The power switch of a combat robot sits inside its round wall and is worked through a window. Design what holds it, with three small fittings beside it. One a year.

Heights are from the base plate. The window's sill is at 33. The isolator has a 33 mm body, a 39 mm flange that bears on the front, and M5 screws 23 mm to either side. Its terminals reach 29 mm behind. The key's handle hangs 9 mm below the switch's axis and must draw straight out. Also needed are a lamp and a charge socket (8 mm threads, up to 13 mm across) and a toggle switch (6 mm thread).

M5 screws come up through the base plate, 22 mm behind the front face and 23 mm to either side. A hand may push on the switch with 50 N.

The key decides the height. With the switch's axis at 45 mm, the handle's lower edge is at 36 and passes about 3 mm above the sill.

One bend makes the part: an upright face, 64 mm wide and 89 high, and a foot that runs 32 mm back under the isolator, where it takes no room from the key. It is laser cut from 3 mm 5052-H32, which bends cold without cracking at the 4 mm inside radius used here. A 50 N push at 45 mm gives only 23 MPa at the bend.

The isolator's body goes through a 33.5 mm hole. Its flange ends at 64.5 mm, so lamp, socket and toggle stand in a row at 77, 21 mm apart, which leaves 6 mm under the lamp's bezel. The toggle's hole is 6.2 mm and the other two are 8.2.

The part in OpenSCAD (millimetres):

```openscad
// Switch bracket. Its face is x = 0 and looks out through a rear window.

$fn = 96;

CLEAR_5 = 5.5;
STRIP_R = 4;
SWITCH_PLATE = [64, 89];
SWITCH_FOOT = 32;
SWITCH_T = 3;
ISOLATOR_UP = 45;
ISOLATOR_D = 33;
ISOLATOR_SCREWS = 46;
LAMP_UP = 77;
LAMP_SIDE = 21;
SWITCH_SCREWS = 46;
SWITCH_SCREW_IN = 22;

function pair(pitch) = [-pitch / 2, pitch / 2];

// Each hole: side, up, diameter
SWITCH_HOLES = [
    [0, ISOLATOR_UP, ISOLATOR_D + 0.5],
    for (y = pair(ISOLATOR_SCREWS)) [y, ISOLATOR_UP, CLEAR_5],
    [LAMP_SIDE, LAMP_UP, 8.2],
    [0, LAMP_UP, 8.2],
    [-LAMP_SIDE, LAMP_UP, 6.2]
];

function arc(centre, r, from, to) =
    let (steps = $fn / 4)
    [for (i = [0:steps])
        let (a = from + (to - from) * i / steps)
        centre + r * [cos(a), sin(a)]];

// A strip that is bent square between its foot and its upright, and lies across y.
module bent_strip(foot, height, thickness, radius, width) {
    outer = radius + thickness;
    centre = [-outer, outer];
    rotate([90, 0, 0])
        linear_extrude(width, center = true)
            polygon(concat(
                [[-foot, 0]],
                arc(centre, outer, -90, 0),
                [[0, height], [-thickness, height]],
                arc(centre, radius, 0, -90),
                [[-foot, thickness]]
            ));
}

difference() {
    bent_strip(SWITCH_FOOT, SWITCH_PLATE[1], SWITCH_T, STRIP_R, SWITCH_PLATE[0]);

    for (hole = SWITCH_HOLES)
        translate([0, hole[0], hole[1]])
            rotate([0, 90, 0])
                cylinder(d = hole[2], h = 4 * SWITCH_T, center = true);

    for (y = pair(SWITCH_SCREWS))
        translate([-SWITCH_SCREW_IN, y, 0])
            cylinder(d = CLEAR_5, h = 4 * SWITCH_T, center = true);
}
```
